- Structural barrel of a 12 kV expulsion fuse holder. It joins two live ferrules and contains the arc gas, which leaves at its open lower mouth. Datum: that mouth.
- Inside: an arc-quenching liner, 22.2 mm outside diameter, over the full length.
- Lower ferrule: bore 31.9 mm, from 6 to 48 mm.
- Upper ferrule: the same bore, from 220 mm to a stop at 253 mm.
- Both ferrules have 5 mm cross holes, centred 16.5 mm from the tube's axis: one at 27 mm, two at 235 mm. The liner must not be pierced.
- Loads: a hook stick's 250 N, parallel to the tube and 58 mm from its axis; gas pressure when breaking 8 kA.
- Once the link has melted, the tube insulates between the ferrules until the holder drops.
- Rain, frost and sun for 30 years. 20,000 a year.

The barrel has to insulate and resist bursting at once. Glass fibre in epoxy does both, and winding it directly over the liner leaves no gap for gas to enter. The outside is then turned to 31.75 mm, which leaves about 0.07 mm a side in the ferrules' bores for adhesive.

The wall is 4.8 mm thick. Bending is no concern: even if the tube took the stick's whole moment, 250 x 58 / 2,390 mm³ is 6 MPa. Gas pressure governs, and it has to be proved by breaking tests at 8 kA.

Glue alone shouldn't hold the ferrules against the gas, so pins lock them. They run across the tube's flanks in round notches 1.9 mm deep. That leaves 2.9 mm of wall beneath, and the liner stays whole. Pins through the axis would cross the bore and block the link.

The length of 253 mm leaves 172 mm of bare tube between the ferrules. Paint shields the epoxy there from sun; without it, the surface would weather and bare the glass.

The part in build123d (millimetres):

```python
"""Tube."""

from build123d import *

ALONG_X = Rot(0, 90, 0)
TUBE_D, TUBE_BORE, TUBE_L = 31.75, 22.2, 253
LOWER_AT = 6
LOWER_L = 42
UPPER_AT = 220
UPPER_PIN = 15
PIN_D = 5
PIN_OFFSET = 16.5
PINS = [(LOWER_AT + LOWER_L / 2, PIN_OFFSET), (UPPER_AT + UPPER_PIN, PIN_OFFSET), (UPPER_AT + UPPER_PIN, -PIN_OFFSET)]


def sleeve(outside, bore, length):
    with BuildPart() as tube:
        with BuildSketch():
            Circle(outside / 2)
            Circle(bore / 2, mode=Mode.SUBTRACT)
        extrude(amount=length)
    return tube.part


with BuildPart() as tube:
    add(ALONG_X * sleeve(TUBE_D, TUBE_BORE, TUBE_L))
    with BuildSketch(Plane.XZ), Locations(PINS):
        Circle(PIN_D / 2)
    extrude(amount=TUBE_D, both=True, mode=Mode.SUBTRACT)

result = tube.part
```
